The bracket on an exoskeleton's shin shell needs a level piece from which a curved guide rail hangs. All positions are from the shin's axis of rotation. The rail is 12 mm wide at 90 mm radius, spans 70°, and has M3 threads 7 mm deep at 11° and 31° to each side of straight ahead; two stop posts with M4 studs hang at 67 mm radius, 38.7° to each side. On top stand a 6061 back plate, 42 mm wide with its rear face 59 mm ahead of the axis, and three webs that run 30 mm outward. Behind that face the shell's boss takes up 25 mm to each side, widening by up to 0.5 mm per mm of depth. The rail brings a tipping moment of 21 N m, and a post 236 N acting 7 mm below the piece; four are needed a year, for indoor use.

The piece is a flat junction between a rail below and welded plates above, so it is cut by laser from 8 mm 6061, the alloy of its neighbours. Welding would pull a finished face out of true. The plate is therefore faced underneath to 6 mm and drilled after welding, and the rail gets a flat seat.

The front edge is an arc of 96 mm radius, level with the rail's outer side. The rear edge stops at 59 mm for the shell's boss, but two ears reach back past it, one on each side of the boss, to carry the posts. A post puts 236 N × 7 mm = 1.7 N m into its ear.

Four 3.4 mm holes, countersunk from above, take the rail's M3 screws. An M3 × 12 leaves 6 mm of thread in the rail, inside its 7 mm depth. Two 4.5 mm holes take the post studs.

The part in CadQuery (millimetres):

```python
"""Shelf."""

from math import asin, cos, degrees, radians, sin
import cadquery as cq

TURN_RANGE = 20
CLEAR = {2: 2.4, 2.5: 2.9, 3: 3.4, 4: 4.5}
SUNK_HEAD = {2.5: (5.6, 1.5), 3: (6.72, 2), 4: (8.96, 2.5)}  # ISO 10642: head, key
BOSS_Y = -59
SHELF_T = 6
RAIL_R = 90
RAIL_W = 12
RAIL_HALF = 35
RAIL_SCREWS = (-31, -11, 11, 31)
BUFFER_R = 67
BUFFER_D = 11
HEAD_W = 32


def polar(r, angle, about=(0, 0)):
    return about[0] + r * cos(radians(angle)), about[1] + r * sin(radians(angle))


def on_arc(r, angle):
    """A place about the rotation axis, by its angle outward from straight ahead."""
    return polar(r, angle - 90)


BUFFER_AT = TURN_RANGE + degrees(asin((HEAD_W + BUFFER_D) / 2 / BUFFER_R))

end, buffer = on_arc(RAIL_R + RAIL_W / 2, RAIL_HALF - 1), on_arc(BUFFER_R, BUFFER_AT)
corners = [(buffer[0] + 7, buffer[1] + 6, 5), (buffer[0] - 6, buffer[1] + 6, 4), (buffer[0] - 13, BOSS_Y, 4)]
half = [end] + [(x, y) for x, y, _ in corners]

shelf = (
    cq.Workplane("XY")
    .polyline(half + [(-x, y) for x, y in half[::-1]])
    .threePointArc((0, -RAIL_R - RAIL_W / 2), end)
    .close()
    .extrude(SHELF_T)
)
for x, y, radius in corners:
    for side in (-1, 1):
        corner = cq.selectors.NearestToPointSelector((side * x, y, SHELF_T / 2))
        shelf = shelf.edges("|Z").edges(corner).fillet(radius)

shelf = (
    shelf.copyWorkplane(cq.Workplane("XY", origin=(0, 0, SHELF_T)))
    .pushPoints([on_arc(RAIL_R, a) for a in RAIL_SCREWS])
    .cskHole(CLEAR[3], SUNK_HEAD[3][0] + 0.2, 90)
    .copyWorkplane(cq.Workplane("XY", origin=(0, 0, SHELF_T)))
    .pushPoints([on_arc(BUFFER_R, s * BUFFER_AT) for s in (-1, 1)])
    .hole(CLEAR[4])
)

result = shelf
```
